Two 6006 ball bearings (30 x 55 x 13 mm) carry the swinging column of a small robot on a 30 mm spindle. This part keeps their inner rings apart while a separate ring, 8 mm long, does the same for the outer rings. A nut on the spindle pushes the lower inner ring up with a light preload, and this part passes it on to the upper one, whose outer ring rests against a shoulder above. The column tips the pair with up to 15 N m. The inner rings' faces end at a diameter of 38 mm, and the bearings' shields begin just outside that. 100 are needed a year.

The length matters most. If this ring and its outer partner differed, one bearing would take the whole preload and the other would keep play. Both are therefore 8 mm, and this one is faced to the same width as its partner.

It is turned from C45 steel tube, which is stiff enough to pass the nut's force without settling. The bore is 30.2 mm, so it slides over the spindle and leaves the bearings to do the centring. The outside is 37 mm, 1 mm less than the inner rings' faces, so it bears on the rings and cannot rub on the shields.

All edges have 0.3 mm chamfers, which keep burrs off the faces that set the preload.

The model, in build123d:

```python
"""Inner spacer."""

import math
from build123d import *

SPINDLE_D = 30
SPACER_L = 8


def broken(points):
    """A lathe profile of (r, z); a third number chamfers that corner."""
    out = []
    for before, p, after in zip([points[-1], *points], points, [*points[1:], points[0]]):
        if len(p) == 2:
            out.append(p)
            continue
        for q in (before, after):
            share = p[2] / math.dist(p[:2], q[:2])
            out.append((p[0] + (q[0] - p[0]) * share, p[1] + (q[1] - p[1]) * share))
    return out


def half_section(points):
    return Plane.XZ * Face(Wire.make_polygon(broken(points)))


def ring_profile(bore, outside, length, edge=0.3):
    return [(bore / 2, 0, edge), (outside / 2, 0, edge), (outside / 2, length, edge), (bore / 2, length, edge)]


INNER_SPACER_PROFILE = ring_profile(SPINDLE_D + 0.2, 37, SPACER_L)
points = INNER_SPACER_PROFILE

with BuildPart() as part:
    revolve(half_section(points), Axis.Z)

result = part.part
```
